A pool robot hangs from its handle by two of these, one in each side wall. Measure outward from the wall's inner face.

The wall is 4 mm thick with an opening 12.7 mm high. On one side this is a slot, along which the pivot also slides. An outer skin between 13 and 17 mm has a 15.5 mm high opening. The handle arm's socket starts at 20.8 mm and ends on a floor at 29.8 mm. It tapers from 11.9 to 11.7 mm, and its floor has a 6.4 mm hole for an M6 bolt driven from inside the robot.

Inside, on the slotted side, a rubber strip has hollows of 10.6 mm radius about the pivot's axis, which must locate it. There is 10.6 mm of depth, and 11.5 mm of height above the axis.

Each pivot carries 100 N across its axis in a lift. It works wet, without grease. 20,000 a year.

The pivot turns and slides on plastic under water, so it is acetal, which needs no grease, and it is injection moulded.

The shank is 12 mm across and tapers slightly to enter the arm's socket. Its end lands on the socket's floor, so the bolt clamps arm and pivot without pinching the wall. From the wall's middle to the socket's mouth is 18.8 mm, which gives 1.9 N m and about 13 MPa in the hollow shank, with no help counted from the bolt.

Inside the wall, a 3 mm collar stops the pivot from pulling out, with 0.5 mm of play. It continues as a cup 21 mm across, which rests in the rubber's hollows. Collar and cup are 7 mm long together, so the bolt's head sits almost wholly within the cup, and its rim leaves room for a driver.

The part in FreeCAD (millimetres):

```python
"""Handle pivot. z = 0 is the face of its collar, whose cup rests in the detents. It bears in the chassis wall"""

import math
import FreeCAD as App
import Part
from FreeCAD import Vector

CLEAR = {2.9: 3.3, 3: 3.4, 3.5: 3.9, 4: 4.3, 4.2: 4.6, 4.8: 5.2, 5: 5.4, 6: 6.4}  # clearance holes
RIM_Z = 211
TUB_WALL = 4
TUB_Y = 168.7
TUB_DRAFT = 0.8
PIVOT_Z = 175
PIVOT_D = 12
ARM_Y = 194
COLLAR_T = 3
CUP_R = 10.5
CUP_L = 7


def turned(points):
    """A profile in (radius, z), revolved about z."""
    corners = [Vector(x, 0, z) for x, z in points]
    face = Part.Face(Part.makePolygon(corners + corners[:1]))
    return face.revolve(Vector(0, 0, 0), Vector(0, 0, 1), 360)


def slope(degrees):
    return math.tan(math.radians(degrees))


PIVOT_IN = TUB_Y - (RIM_Z - PIVOT_Z) * slope(TUB_DRAFT) - TUB_WALL - 0.5  # its collar lies inside the chassis wall

r, length = PIVOT_D / 2, ARM_Y - PIVOT_IN
cup = [(CUP_R - 2.7, -COLLAR_T), (CUP_R - 2.6, -CUP_L), (CUP_R - 0.5, -CUP_L), (CUP_R - 0.07, 0.5 - CUP_L), (CUP_R, -0.7)]
pivot = turned([(CLEAR[6] / 2 + 0.25, -COLLAR_T), *cup, (r, 0), (r - 0.26, length - 0.6), (r - 0.7, length), (CLEAR[6] / 2 - 0.1, length)])

result = pivot
Part.show(result)
```
